Please design the hollow coupling between a large spur wheel and the input of a robot's roll reducer.

Measure from the reducer input's end face. The input has a 96 mm outside diameter to centre on, and six M8 threads on a 78 mm circle. The wheel has a 132 mm recess, 3 mm deep, whose floor lies 71 mm behind that face, and eight holes for M8 screws on a 116 mm circle, put in from behind. Other drive shafts run through the middle and need a 58 mm passage. The coupling turns in a cast opening of 148 mm.

It carries up to 206 N m either way at about 950 rpm, in oil. The screws to the reducer must be reached from the wheel's end before the wheel goes on. Yearly need: 400.

Both ends are bolted flanges on different circles, so the piece becomes a thick sleeve, turned from C45 hollow bar: 74 mm long and 132 mm outside, which leaves 8 mm to the casting.

The outside itself fits the wheel's recess. The bore is 100 mm from the wheel's end, so the eight M8 threads on the 116 mm circle have 4 mm of metal on either side. Near the reducer the bore steps down to 58 mm and leaves a 12 mm web. Six screws pass through it from inside the bore, where their 13 mm heads have room. A 96 mm recess, 3 mm deep, centres the web on the reducer input.

Torque doesn't set the wall: 206 N m gives under 1 MPa of shear. C45 is used as bought, without hardening, since nothing runs on its surface.

CAD program (build123d, mm):

```python
"""Roll shaft. z runs along its axis toward the reducer: the reducer input's end face lies at z = -22, the floor of the wheel's recess at z = -93."""

import math
from collections import namedtuple
from functools import cache
from build123d import *

LEAD_IN = 0.8
PLAY = 0.04
PITCH = {3: 0.5, 4: 0.7, 5: 0.8, 6: 1, 8: 1.25, 10: 1.5, 12: 1.75, 14: 1.5, 16: 2, 20: 2.5, 22: 1.5, 24: 3}
TAP_DRILL = {3: 2.5, 4: 3.3, 5: 4.2, 6: 5, 8: 6.8, 10: 8.5, 12: 10.2, 14: 12.5, 16: 14, 20: 17.5, 24: 21}
CLEAR = {3: 3.4, 4: 4.5, 5: 5.5, 6: 6.6, 8: 9, 10: 11, 12: 13.5, 16: 17.5, 20: 22, 24: 25}
WAYS = {"+X": ((1, 0, 0), (0, 1, 0)), "-X": ((-1, 0, 0), (0, -1, 0)), "+Y": ((0, 1, 0), (-1, 0, 0)), "-Y": ((0, -1, 0), (1, 0, 0)), "+Z": ((0, 0, 1), (1, 0, 0)), "-Z": ((0, 0, -1), (-1, 0, 0))}
CENTRE = ((0, 0),)


def facing(way, x=0, y=0, z=0):
    """A work plane through a point, looking that way out of the metal."""
    return Plane((x, y, z), x_dir=WAYS[way][1], z_dir=WAYS[way][0])


def polar(radius, angle):
    return radius * math.cos(math.radians(angle)), radius * math.sin(math.radians(angle))


def ring(circle, count, first=None):
    return [polar(circle / 2, (180 / count if first is None else first) + 360 * k / count) for k in range(count)]


def outline(circles):
    """The face inside a band laid anticlockwise round the circles."""
    pairs = list(zip(circles, [*circles[1:], circles[0]]))
    normals = [math.atan2(b[1] - a[1], b[0] - a[0]) - math.acos((a[2] - b[2]) / math.dist(a[:2], b[:2])) for a, b in pairs]
    rim = lambda c, t: Vector(c[0] + c[2] * math.cos(t), c[1] + c[2] * math.sin(t))
    edges = []
    for k, (a, b) in enumerate(pairs):
        sweep = (normals[k] - normals[k - 1]) % math.tau - math.tau * (a[2] < 0)
        edges += [Edge.make_three_point_arc(rim(a, normals[k - 1]), rim(a, normals[k] - sweep / 2), rim(a, normals[k])), Edge.make_line(rim(a, normals[k]), rim(b, normals[k]))]
    return Face(Wire(edges))


def half_section(profile):
    """The sketch of a round piece from (diameter, height) points; a third number rounds that corner."""
    half = Face(Wire.make_polygon([(p[0] / 2, 0, p[1]) for p in profile]))
    for d, z, r in (p for p in profile if len(p) == 3):
        half = half.fillet_2d(r, [half.vertices().sort_by_distance((d / 2, 0, z))[0]])
    return half


def turned(profile, on=Plane.XY):
    return Solid.revolve(half_section(profile), 360, Axis.Z).moved(on.location)


def steps(start, *lengths, bore=0, edge=LEAD_IN):
    """The profile of a stepped shaft or sleeve: (diameter, end) in turn from start. bore is a diameter or a like list. Outer corners are chamfered."""
    def side(rows):
        return [p for (d, end), begin in zip(rows, [start, *(z for _, z in rows)]) for p in ((d, begin), (d, end))]
    points = side(lengths) + side(bore if isinstance(bore, list) else [(bore, lengths[-1][1])])[::-1]
    profile, sign = [], lambda v: (v > 0) - (v < 0)
    for a, b, c in zip([points[-1], *points], points, [*points[1:], points[0]]):
        if b[0] and (b[0] - a[0]) * (c[1] - b[1]) - (b[1] - a[1]) * (c[0] - b[0]) > 0:
            profile += [(b[0] + 2 * edge * sign(p[0] - b[0]), b[1] + edge * sign(p[1] - b[1])) for p in (a, c)]
        else:
            profile.append(b)
    return profile


Cut = namedtuple("Cut", "kind on spots d depth inner", defaults=[0])
HOLE_KINDS = ("tooling", "drill", "ream", "tap")


def drilled(on, spots, d, depth):
    return Cut("drill", on, spots, d, depth)


def tapped(on, spots, size, depth):
    return Cut("tap", on, spots, size, depth)


def cutter(cut):
    """The profile of the metal that a feature takes away."""
    d, depth = cut.d, cut.depth
    if cut.kind == "face":
        return [(0, 0), (d, 0), (d, depth), (0, depth)]
    if cut.kind == "seat":
        return [(0, -depth), (d, -depth), (d, -LEAD_IN), (d + 2 * LEAD_IN, 0), (0, 0)]
    if cut.kind == "spigot":
        return [(d, -depth), (cut.inner, -depth), (cut.inner, 0), (d - 2 * LEAD_IN, 0), (d, -LEAD_IN)]
    if cut.kind == "recess":
        return [(0, -depth), (d, -depth), (d, 0), (0, 0)]
    if cut.kind in ("drill", "tooling"):
        return [(0, -depth - 0.3 * d), (d, -depth), (d, 0), (0, 0)]
    if cut.kind == "ream":
        return [(0, -depth - 0.3 * (d - 0.3)), (d - 0.3, -depth), (d, -depth), (d, 0), (0, 0)]
    core, deep = TAP_DRILL[d], depth + 3 * PITCH[d]
    return [(0, -deep - 0.3 * core), (core, -deep), (core, -depth), (d, -depth), (d, 0), (0, 0)]


def places(on, spots=CENTRE, lift=0):
    return [on.location * Pos(u, v, lift) for u, v in spots]


def chips(cut):
    if cut.kind in ("skim", "pad"):
        return [Solid.extrude(outline(cut.spots), (0, 0, cut.depth)).moved(cut.on.location)]
    return [turned(cutter(cut), Plane(place)) for place in places(cut.on, cut.spots)]


def machine(cuts):
    """Cuts the features into the part that is being built."""
    holes = [cut for cut in cuts if cut.kind in HOLE_KINDS]
    for batch in filter(None, [*([cut] for cut in cuts if cut.kind not in HOLE_KINDS), holes]):
        add([solid for cut in batch for solid in chips(cut)], mode=Mode.SUBTRACT, clean=False)


def round_piece(profile, cuts=(), seats=()):
    """A turned body with its holes and key seats."""
    with BuildPart() as part:
        revolve(half_section(profile), Axis.Z)
        machine(cuts)
        for d, z in seats:
            add(make_key(*KEYS[round(d)][:3]).moved(key_place(d, z)), mode=Mode.SUBTRACT)
    return part.part


KEYS = {19: (6, 6, 28, 3.5), 20: (6, 6, 12, 3.5), 24: (8, 7, 40, 4), 34: (6, 6, 28, 3.5), 35: (10, 8, 50, 5)}  # DIN 6885 by shaft: width, height, length, depth in the shaft; the 34 shaft is a tube and takes a smaller key


@cache
def make_key(wide, high, long):
    with BuildPart() as part:
        with BuildSketch():
            SlotOverall(long, wide, rotation=90)
        extrude(amount=high)
    return part.part


def key_place(d, z):
    return facing("+X", d / 2 - KEYS[round(d)][3], 0, z).location


Unit = namedtuple("Unit", "profile cuts seats", defaults=[(), ()])
ROLL_INPUT = -22
ROLL_INPUT_HOLES = ring(78, 6)
ROLL_WHEEL_HOLES = ring(116, 8)
ROLL_SHAFT = Unit(steps(-93, (132 - PLAY, ROLL_INPUT + 3), bore=[(100, ROLL_INPUT - 12), (58, ROLL_INPUT), (96, ROLL_INPUT + 3)]),
                  [drilled(facing("+Z", z=ROLL_INPUT), ROLL_INPUT_HOLES, CLEAR[8], 13), tapped(facing("-Z", z=-93), ROLL_WHEEL_HOLES, 8, 16)])

result = round_piece(*ROLL_SHAFT)
```
